- What it does: covers the front half of a robot's round base, and comes off forward for service with the body in place.
- Datum: floor and centre axis.
- Below: a rubbing strip, top at 76 mm.
- Above: a round cover of 222 mm radius, its edge from 294.4 to 297.4 mm high. Spigots 6.5 mm thick stand 147 mm ahead and 147 mm to each side, with 2.5 mm free height from 291.4 mm.
- Rear half: meets it on the centre line. Steel joiners, 28 x 14 x 3 mm, sit inside at 105 and 205 mm, with M3 threads 8 mm ahead of the joint.
- Obstacle sensor: 50 x 20 mm, face 234 mm ahead, middle at 128 mm, lenses at 0 and ±12 mm, view 120 x 60 degrees. A 110 x 15 x 0.5 mm film covers it.
- Two snap-in ultrasonic sensors, 16 mm, at ±18 degrees, 277 mm high, for a 3 mm wall.
- Stay within 242 mm radius. Knocks of 50 N.
- 2,000 a year.

Removal forward decides the shape. The lugs at the two spigots are forks with 8 mm slots open to the rear, so the half slides off without loosening the cover. A ledge between them lies under the cover's edge.

The shell is moulded in ABS with a 3 mm wall, then painted. As a half ring it leaves the mould in the same direction as it leaves the robot, and the forks are drafted that way. The outside runs from 241 mm radius at the foot to 239 mm at 250 mm high, then slopes in as a shoulder.

For the obstacle sensor a 60 x 10 mm slit clears the view from the middle of each lens. A recess 140 x 16 mm and 1.2 mm deep keeps the film below the surface, where cleaning cloths don't catch it.

Flats inside the side edges seat the steel joiners. The sensor holes stand square to the sloping shoulder and the joiner holes point sideways. Both are drilled after moulding, so the mould needs no slides for them.

The part in CadQuery (millimetres):

```python
"""Front base shell."""

import math
import cadquery as cq

PLATE_T = 6.35
DECK_T = 3.04
WALL = 3
DRAFT = 1
PIN_DRAFT = 0.55
SLOPE = math.tan(math.radians(DRAFT))
CLEAR = {3: 3.4, 4: 4.5, 5: 5.5, 6: 6.6, 8: 9}  # ISO 273 medium
WASHER = {4: (12, 4.3, 1), 12: (24, 13, 2.5)}  # ISO 7093 and ISO 7089: across, bore, thickness


def polar(r, angle, centre=(0, 0)):
    return centre[0] + r * math.cos(math.radians(angle)), centre[1] + r * math.sin(math.radians(angle))


CASTOR_H = 85
POST_L = 137
CHASSIS_TOP = CASTOR_H + PLATE_T
DECK_Z = CHASSIS_TOP + POST_L
DECK_TOP = DECK_Z + DECK_T
SHELL_SCREWS = [polar(208, 45 + 90 * k) for k in range(4)]
SHELL_STANDOFF = 60
SPIGOT_HOLE = 8
RING_R = 250
SHELL_Z = 76
SHELL_GAP = 0.5
BASE_R = 241
CREASE_R, CREASE_Z, SHOULDER_R, SHOULDER_ROUND = 239, 250, 231, 7
TOP_SHELL_R, FLANGE_R = 222, 216
BASE_SEAM, LUG_EDGE, LUG_PAD, JOINER, JOINER_Y, JOINER_Z = 0.4, 11, 0.5, (28, 14, 3), 8, (105, 205)  # the base shell parts at its sides, for service
FLANGE_Z = DECK_TOP + SHELL_STANDOFF
BASE_TOP = FLANGE_Z + 2 * WALL
RECESS, RECESS_Z, RECESS_DEPTH = (140, 16), 128, 1.2
SENSOR_SLIT = (60, 10)
SONAR_D, SONAR_Z, SONAR_ANGLES = 16, 277, (-108, -72, 60, 120)


def facing(y):
    """The upright plane at y, seen from the front: x across, z up, extruding forward."""
    return cq.Workplane("XZ", origin=(0, y, 0))


def both_sides(half):
    return [*half, *[(-x, *rest) for x, *rest in reversed(half)]]


def ring(profile):
    """A profile of (radius, height) corners turned about z."""
    return cq.Workplane("XZ").polyline(profile).close().revolve(360, (0, 0), (0, 1))


def sonar_place(angle):
    """On the base's shoulder, square to it."""
    lean = math.atan2(CREASE_R - SHOULDER_R, BASE_TOP - CREASE_Z)
    r = CREASE_R - (SONAR_Z - CREASE_Z) * math.tan(lean)
    return cq.Plane(origin=(*polar(r, angle), SONAR_Z), normal=(*polar(math.cos(lean), angle), math.sin(lean)))


def shell_radius(z):
    return BASE_R + (CREASE_R - BASE_R) * (z - SHELL_Z - SHELL_GAP) / (CREASE_Z - SHELL_Z - SHELL_GAP)


def joiner_seat(z):
    return shell_radius(z) - WALL - 0.6


foot, seat_z, (x, y), pad, rate = SHELL_Z + SHELL_GAP, FLANGE_Z + WALL, SHELL_SCREWS[0], WASHER[4][0] / 2, math.tan(math.radians(PIN_DRAFT))

# forked, so that the half slides off its spigots
lugs = (
    cq.Workplane("YZ")
    .polyline([
        *[(-(y + d), FLANGE_Z - (d - pad) * rate) for d in (-LUG_EDGE, 50)],
        *[(-(y + d), seat_z - LUG_PAD + (d - pad) * rate) for d in (50, -LUG_EDGE)],
    ])
    .close()
    .extrude(BASE_R, both=True)
    .intersect(cq.Workplane("XY").circle(SHOULDER_R - WALL / 2).extrude(BASE_TOP))
    .cut(
        cq.Workplane("XY")
        .polyline(both_sides([(x - LUG_EDGE + y * SLOPE, 0), (x - LUG_EDGE - y * SLOPE, -2 * y)]))
        .close()
        .extrude(BASE_TOP)
    )
    .cut(
        cq.Workplane("XY")
        .pushPoints([(-x, 0), (x, 0)])
        .slot2D(2 * y + SPIGOT_HOLE, SPIGOT_HOLE, 90)
        .extrude(BASE_TOP)
    )
)

# under the top shell's edge, from lug to lug
ledge = ring([
    (FLANGE_R, seat_z - 0.3),
    (SHOULDER_R - WALL, seat_z + 0.2),
    (SHOULDER_R - WALL, FLANGE_Z + 0.8),
    (FLANGE_R, FLANGE_Z + 1.2),
]).intersect(
    cq.Workplane("XY").box(2 * (x - LUG_EDGE / 2), 2 * BASE_R, BASE_TOP, centered=(True, True, False))
)

recess = (
    facing(20 - BASE_R)
    .center(0, RECESS_Z)
    .slot2D(*RECESS)
    .extrude(30)
    .cut(ring([(0, foot), (BASE_R - RECESS_DEPTH, foot), (CREASE_R - RECESS_DEPTH, CREASE_Z), (0, CREASE_Z)]))
)
slit = facing(20 - BASE_R).center(0, RECESS_Z).slot2D(*SENSOR_SLIT).extrude(30)

part = (
    ring([
        (BASE_R, foot),
        (CREASE_R, CREASE_Z),
        (SHOULDER_R, BASE_TOP),
        (TOP_SHELL_R + 0.6, BASE_TOP),
        (TOP_SHELL_R + 0.6, seat_z - 0.6),
        (SHOULDER_R - WALL - 1.2, seat_z - 1.4),
        (SHOULDER_R - WALL + 1, FLANGE_Z - 0.5),
        (CREASE_R - WALL, CREASE_Z),
        (BASE_R - WALL, foot),
    ])
    .faces(">Z")
    .edges(cq.selectors.RadiusNthSelector(-1))
    .fillet(SHOULDER_ROUND)
    .union(ledge)
    .union(lugs)
)

for z in JOINER_Z:  # flats for the joiners
    for s in (-1, 1):
        flat = cq.Workplane("XY").box(2, JOINER[0] + 14, JOINER[1] + 2)
        part = part.union(flat.translate((s * (joiner_seat(z) + 1), 0, z)))

part = part.cut(recess).cut(slit)

for angle in SONAR_ANGLES:
    part = part.cut(cq.Workplane(sonar_place(angle)).circle(SONAR_D / 2).extrude(2 * WALL, both=True))

part = part.cut(
    cq.Workplane("YZ")
    .pushPoints([(-JOINER_Y, z) for z in JOINER_Z])
    .circle(CLEAR[3] / 2)
    .extrude(RING_R, both=True)
)

front = (
    cq.Workplane("XY")
    .box(2 * RING_R, RING_R, 2 * RING_R, centered=(True, False, False))
    .translate((0, -RING_R - BASE_SEAM / 2, 0))
)

result = part.intersect(front)
```
